Two gear cases on an underwater cutting head are each closed by a flat, torch-cut steel cover. Between case and cover the joint must hold oil in and mud out. Two seals a year.

Origin at the large gear's axis, x away from the motor:
- The case's rim is 70 mm wide. Outside, it follows a radius of 560 mm about the origin and 310 mm about x = -1,130 mm, joined by straight tangents.
- Eleven M24 bolts: on radius 525 mm at ±20, ±60 and ±100 degrees; on radius 275 mm about the small centre at 105, 180 and 255 degrees; and at (-630, ±397).
- Two 25 mm dowels at (-800, ±357).
- The oil is kept 0.5 bar above the water outside.
- The cover is taken off for service.

The pressure across the joint is only 0.5 bar, but the faces are bare plate and not ground, so the seal has to fill small hollows. A flat rubber gasket does that; a paper one would not, and an O-ring would need a long groove milled in the rim.

NBR stands up to gear oil and water. The sheet is 2 mm thick and is squeezed to 1.6 mm, a fifth of its thickness.

It covers the whole 70 mm rim, so rubber surrounds every bolt and there is no narrow neck to tear. All thirteen holes are 26 mm, which passes the M24 bolts and the dowels alike. The outline is even about x, so the same piece fits both cases.

A laser cuts it from sheet in one piece. A punching die would never pay for two.

The model, in OpenSCAD:

```openscad
// Case gasket.

$fn = 96;

CLEAR = 26; // M24
MODULE = 20;
PINION_TEETH = 18;
IDLER_TEETH = 25;
WHEEL_TEETH = 45;
HEAD_HALF = 560;
IDLER_X = -MODULE * (WHEEL_TEETH + IDLER_TEETH) / 2;
MOTOR_X = IDLER_X - MODULE * (IDLER_TEETH + PINION_TEETH) / 2;
CASE_WALL = 70;
CASE_SMALL_R = 310;
CASE_GASKET_T = 2;
CASE_BOLTS = concat(
    [for (a = [-100, -60, -20, 20, 60, 100]) polar(HEAD_HALF - CASE_WALL / 2, a)],
    [for (a = [105, 180, 255]) [MOTOR_X, 0] + polar(CASE_SMALL_R - CASE_WALL / 2, a)],
    [for (y = [-397, 397]) [-630, y]]
);
DOWELS = [for (y = [-357, 357]) [-800, y]];

function polar(r, a) = [r * cos(a), r * sin(a)];

// Round holes, as a cutter for a flat outline.
module holes(spots, d) {
    for (spot = spots)
        translate(spot) circle(d = d);
}

// The outline of a gear case, round the drum wheel and the motor pinion.
module oval(inset) {
    hull() {
        circle(HEAD_HALF - inset, $fn = 720);
        translate([MOTOR_X, 0]) circle(CASE_SMALL_R - inset, $fn = 720);
    }
}

linear_extrude(height = CASE_GASKET_T)
    difference() {
        oval(0);
        oval(CASE_WALL);
        holes(concat(CASE_BOLTS, DOWELS), CLEAR);
    }
```
